The front wheel pair on each side of a tracked carrier rocks about a pin. This part holds the pin's outer end from a beam above.

Datum: the pin's axis, in side view.
- The beam's flat outer face takes two M10 bolts, 85 mm to each side and 130.35 mm up.
- The pin ends in a boss of 54 mm diameter, flush with that same plane. It has three M8 tapped holes on a 38 mm circle, at 30, 150 and 270 degrees.
- A grease nipple in the middle of the pin must be reached from outside.
- Two 150 mm tyres, with axles 130 mm to each side and 20 mm below the pin, overlap this plane and swing 10 degrees either way about the pin.
- Upward load from the pin: 1.5 kN.
- Stones, mud and rain.
- 200 a year.

Everything this part joins lies in one plane, so it is a flat profile, laser-cut from 6.35 mm S355 and painted. No bend or weld is needed.

The tyres decide the outline. It is a V, wide at the beam and narrow at the pin, with flanks hollowed to a 135 mm radius. At full swing a tyre still passes about 27 mm clear.

The nose is rounded to 29 mm about the pin, which leaves 5.5 mm of plate outside the lowest boss bolt. An 18 mm hole in the middle lets a grease coupler reach the nipple. At the narrowest section, just under the upper boss bolts' centres, about 32 mm of plate remains, so the direct stress is 1,500 / (32 x 6.35) = 7 MPa. That leaves plenty for knocks from the side.

A triangular window opens the web between the two ears, and there is a spare 11 mm hole 41 mm above the pin.

CAD program (FreeCAD, mm):

```python
"""Front bracket."""

import math
import FreeCAD as App
import Part
from FreeCAD import Vector

PLATE = 6.35
BEAM_H = 38.1
CLEAR = {3: 3.4, 4: 4.5, 5: 5.5, 6: 6.6, 8: 9, 10: 11, 12: 13.5, 16: 17.5}
CARCASS, TREAD = 11, 16
END_Z = 300
WHEEL_D = 150
WHEEL_Z = TREAD + CARCASS + WHEEL_D / 2
PIVOT_RISE = 20
PIVOT_Z = WHEEL_Z + PIVOT_RISE
PILLOW_HIGH = 28.6
BEAM_Z = END_Z - PILLOW_HIGH - BEAM_H / 2
BRACKET_EARS = (115, 85)  # the bolts of the rear and the front bracket, to each side of its pivot
BRACKET_NOSE = 29
NIPPLE_ROOM = 18
BOSS_CIRCLE = 38
BRACKET_TOP, BRACKET_EYE = BEAM_Z - PIVOT_Z, 41


def ring_of(diameter, count, start=0):
    """The points of a bolt circle."""
    turns = [math.radians(start + 360 * k / count) for k in range(count)]
    return [(diameter / 2 * math.cos(a), diameter / 2 * math.sin(a)) for a in turns]


def arc(*points):
    return Part.Arc(*[Vector(x, y, 0) for x, y in points]).toShape()


def radius_arc(start, end, radius):
    """The short arc between two points, bulging to the left for a positive radius."""
    dx, dy = end[0] - start[0], end[1] - start[1]
    chord = math.hypot(dx, dy)
    sagitta = math.copysign(abs(radius) - math.sqrt(radius**2 - chord**2 / 4), radius)
    middle = (
        (start[0] + end[0]) / 2 - dy / chord * sagitta,
        (start[1] + end[1]) / 2 + dx / chord * sagitta,
    )
    return arc(start, middle, end)


def rounded_outline(points, radius):
    corners = [Vector(x, y, 0) for x, y in points]
    prism = Part.Face(Part.makePolygon(corners + corners[:1])).extrude(Vector(0, 0, PLATE))
    upright = [e for e in prism.Edges if e.BoundBox.ZLength > PLATE / 2]
    return prism.makeFillet(radius, upright)


def discs(diameter, points):
    return [Part.makeCylinder(diameter / 2, PLATE, Vector(x, y, 0)) for x, y in points]


BOSS_BOLTS = ring_of(BOSS_CIRCLE, 3, 30)
ear = BRACKET_EARS[1]
windows = [rounded_outline([(0, 52), (46, BRACKET_TOP - 18), (-46, BRACKET_TOP - 18)], 6)]
windows += discs(NIPPLE_ROOM, [(0, 0)])

top = BRACKET_TOP + 17


def flank(s):
    """The edges of one side, from the nose up to the top."""
    return [
        radius_arc((s * BRACKET_NOSE, 0), (s * (ear + 6), BRACKET_TOP - 16), s * 135),
        arc((s * (ear + 6), BRACKET_TOP - 16), (s * (ear + 17), BRACKET_TOP), (s * ear, top)),
    ]


nose = arc((-BRACKET_NOSE, 0), (0, -BRACKET_NOSE), (BRACKET_NOSE, 0))
top_edge = Part.LineSegment(Vector(ear, top, 0), Vector(-ear, top, 0)).toShape()
outline = Part.Wire([nose] + flank(1) + [top_edge] + flank(-1)[::-1])
plate = Part.Face(outline).extrude(Vector(0, 0, PLATE))

holes = discs(CLEAR[10], [(-ear, BRACKET_TOP), (ear, BRACKET_TOP), (0, BRACKET_EYE)])
holes += discs(CLEAR[8], BOSS_BOLTS)

result = plate.cut(windows + holes)
Part.show(result)
```
